A charging base feeds up to seven robots through a conductor glued in a groove, on which each robot rests one gold-plated ball.

Millimetres, from the base's corner:

1. The groove is 5.4 wide, past a flared mouth that narrows from about 7 over the conductor's first 10. The conductor follows its centreline from (25.8, 134.8), round (37.5, 114.5) at radius 23.4 to (15.7, 106).
2. It goes straight down to y = 27, round (37.5, 35.5) at radius 23.4 to (59.3, 44), and up to y = 83.5.
3. It goes round (72.5, 75) at radius 15.7 to (85.7, 66.5), then down. The groove's floor ends at y = 2.
4. The conductor's top lies 0.1 above the groove floor.
5. The ball wanders 2 to either side and must stay in contact.
6. Magnets in the robot must pull on the conductor, to press the ball down.
7. It carries 0.35 A at 6 V and may lose 0.05 V. The supply wire reaches its underside through a hole of diameter 2 in the groove floor, at its start (25.8, 134.8).
8. The contact force is only about 0.1 N, indoors, for years. Two are needed a year.

The magnets rule out copper and brass, so the rail is DC01 steel foil, 0.1 mm thick. Bare steel would rust, and 0.1 N can't be relied on to break through oxide. The foil is therefore plated with palladium over nickel.

Laser cutting makes the whole S-shaped path in one flat piece, with no joint for the ball to cross and no tool to pay for. The width of 5 mm leaves 0.2 mm each side in the groove past its mouth, and 0.5 mm beyond the ball's contact point when it is 2 mm off centre.

Over about 0.34 m the resistance is 0.13 µΩ·m × 0.34 m ÷ 0.5 mm² = 0.09 Ω. At 0.35 A that loses 0.03 V. Both ends are round, and the exit end stops 0.2 mm short of the groove's end.

The part in CadQuery (millimetres):

```python
"""Plus rail."""

import math
import cadquery as cq

LANE_W, WALL = 30, 5
LANE_PITCH = LANE_W + WALL
DECK = 2
LANE_X = [WALL + LANE_W / 2 + k * LANE_PITCH for k in range(3)]
TURN_R = LANE_PITCH / 2
NEAR_TURN_Y, FAR_TURN_Y, ENTRY_Y = 35.5, 75, 132
ENTRY_TURN = ((LANE_X[0] + TURN_R, ENTRY_Y - TURN_R), 90, 90)
NEAR_TURN = ((LANE_X[0] + TURN_R, NEAR_TURN_Y), 180, 180)
FAR_TURN = ((LANE_X[1] + TURN_R, FAR_TURN_Y), 180, -180)
GROOVE_W = 5.4
GROOVE_END_Y = 2
RAIL_W, RAIL_T, RAIL_START = 5, 0.1, 30  # palladium-plated steel foil on the groove floors, from that angle of the entry turn
BALL_X = 8.5
BALL_Y = 4.3
BALLS = [(BALL_X, -BALL_Y), (-BALL_X, BALL_Y)]


def on_turn(turn, angle):
    """Place and heading of a robot that has come so many degrees round a turn."""
    centre, entry, sweep = turn
    hand = math.copysign(1, sweep)
    return cq.Location((*centre, DECK), (0, 0, 1), entry + hand * angle) * cq.Location(
        (TURN_R, 0, 0), (0, 0, 1), 90 * hand
    )


def in_entry_turn(ball, angle):
    """A point so many degrees round the entry turn, on the circle that this ball follows."""
    (x, y), entry, _ = ENTRY_TURN
    radius, bearing = math.hypot(ball[0], TURN_R - ball[1]), math.radians(entry + angle)
    return x + radius * math.cos(bearing), y + radius * math.sin(bearing)


def spot(place, x=0, y=0, z=0):
    return (place * cq.Location((x, y, z))).toTuple()[0]


def track_band(ball, width, start, end_y):
    """A band along the path that one ball takes while its robot follows the track, from an angle of the entry turn."""
    flat = lambda place: tuple(spot(place, *ball))[:2]
    last = flat(on_turn(ENTRY_TURN, ENTRY_TURN[2]))
    path = (
        cq.Workplane("XY")
        .moveTo(*in_entry_turn(ball, start))
        .threePointArc(in_entry_turn(ball, ENTRY_TURN[2] / 2), last)
    )
    for turn in (NEAR_TURN, FAR_TURN):
        arc = [flat(on_turn(turn, abs(turn[2]) * part)) for part in (0, 0.5, 1)]
        path = path.lineTo(*arc[0]).threePointArc(arc[1], arc[2])
        last = arc[2]
    return path.lineTo(last[0], end_y).wire().offset2D(width / 2, "arc")


ball = BALLS[0]
setback = 0

foil = track_band(ball, RAIL_W, RAIL_START, GROOVE_END_Y + GROOVE_W / 2 + setback).extrude(RAIL_T)

result = foil
```
